Two inductive sensors watch the ends of the loader's cross slide, and need a firm support on the carriage's plate. They are M12 × 1, 70 mm long, and lie level, square to the slide's side. Take the plate's top and the slide's side as datums. The sensors' axes are 62 mm above the plate and 120 mm apart, and their faces stand 14 mm from the slide's side.

A rail on the slide sticks out 41 mm and passes by. Along the slide there are 190 mm free, with the sensors centred in it; away from it, keep within 150 mm. The plate has two M6 threads 60 mm apart, 95 mm from the slide's side. Gaps must hold to a few tenths under vibration, and the leads need a way out. One per machine, 40 a year.

A flat bracket would need a fold and a gusset to stay stiff at 62 mm height. Box section of 80 × 80 × 5 mm is stiff as it comes, so I saw off 160 mm. That fits the 190 mm space and leaves 20 mm beyond each sensor.

Centred over the M6 threads, the box begins 55 mm from the slide's side and clears the rail by 14 mm. The near wall is tapped M12 × 1, so each sensor is screwed in to its gap and needs just one nut to lock it. The sensors end inside the box, where they are sheltered, and their leads leave by the open ends.

The fixing screws sit on the inside of the bottom wall, through 6.6 mm holes. Two 14 mm holes in the top wall let screw heads and key through. Mild steel takes the threads and the paint, and at forty a year drilling is all the work it needs.

The model, in build123d:

```python
"""Switch box, drawn upside down about its middle: the wall that lies on the plate is at z = +40, and the slide is on the +y side."""

from typing import NamedTuple
from build123d import *

SWITCH_BOX = 80
SWITCH_BOX_WALL = 5
SWITCH_BOX_L = 160
SWITCH_PITCH = 120
SWITCH_DROP = 62
THREAD = {4: (0.7, 4.5, 7, 3, 8), 5: (0.8, 5.5, 8.5, 4, 10), 6: (1, 6.6, 10, 5, 11), 8: (1.25, 9, 13, 6, 15), 10: (1.5, 11, 16, 8, 18), 12: (1.75, 13.5, 18, 10, 20),
          16: (2, 17.5, 24, 14, 26), 20: (2.5, 22, 30, 17, 33), 24: (3, 26, 36, 19, 40)}
HIGH = (Align.CENTER, Align.CENTER, Align.MAX)


def row(count, pitch, y=0, z=0):
    return [Pos((k - (count - 1) / 2) * pitch, y, z) for k in range(count)]


def on(places, pattern):
    """The pattern, repeated at each of the places."""
    return [place * spot for place in places for spot in pattern]


FLIP = Rot(180, 0, 0)
SWITCH_BOX_SCREWS = on(row(2, 60, z=SWITCH_BOX / 2 - SWITCH_BOX_WALL), [FLIP])
SWITCH_HOLES = on(row(2, SWITCH_PITCH, SWITCH_BOX / 2, SWITCH_BOX / 2 - SWITCH_DROP), [Rot(-90, 0, 0)])


class Holes(NamedTuple):
    """Like holes: their mouths (z out of the face), diameter and depth. pitch: tapped; thread: its depth, if blind; bore: counterbore; sink: countersink."""
    mouths: list
    d: float
    depth: float
    pitch: float = 0
    thread: float = 0
    bore: tuple = ()
    sink: float = 0
    reamed: bool = False


def plain(mouths, screw, depth):
    return Holes(mouths, THREAD[screw][1], depth)


def tapped(mouths, screw, depth, pitch=0):
    return Holes(mouths, screw, depth, pitch or THREAD[screw][0])


def drill(patterns):
    """Cuts the holes in the part that is being built."""
    for holes in patterns:
        with Locations(*holes.mouths):
            Cylinder(holes.d / 2, holes.thread or holes.depth, align=HIGH, mode=Mode.SUBTRACT)
            if holes.thread:
                Cylinder((holes.d - holes.pitch) / 2, holes.depth, align=HIGH, mode=Mode.SUBTRACT)
            if holes.bore:
                Cylinder(holes.bore[0] / 2, holes.bore[1], align=HIGH, mode=Mode.SUBTRACT)
            if holes.sink:
                Cone(holes.d / 2, holes.sink / 2, (holes.sink - holes.d) / 2, align=HIGH, mode=Mode.SUBTRACT)


def box_section(width, height, wall, radius):
    with BuildSketch() as section:
        RectangleRounded(width, height, radius)
        Rectangle(width - 2 * wall, height - 2 * wall, mode=Mode.SUBTRACT)
    return section.sketch


SWITCH_BOX_SECTION = (SWITCH_BOX, SWITCH_BOX, SWITCH_BOX_WALL, SWITCH_BOX_WALL)
SWITCH_BOX_HOLES = [tapped(SWITCH_HOLES, 12, SWITCH_BOX_WALL, 1), plain(on(SWITCH_BOX_SCREWS, [Pos(0, 0, -SWITCH_BOX_WALL) * FLIP]), 6, SWITCH_BOX_WALL),
                    Holes(on(SWITCH_BOX_SCREWS, [Pos(0, 0, SWITCH_BOX - SWITCH_BOX_WALL)]), 14, SWITCH_BOX_WALL)]
length = SWITCH_BOX_L
section = SWITCH_BOX_SECTION
holes = SWITCH_BOX_HOLES

with BuildPart() as part:
    extrude(Plane.YZ * box_section(*section), amount=length / 2, both=True)
    drill(holes)

result = part.part
```
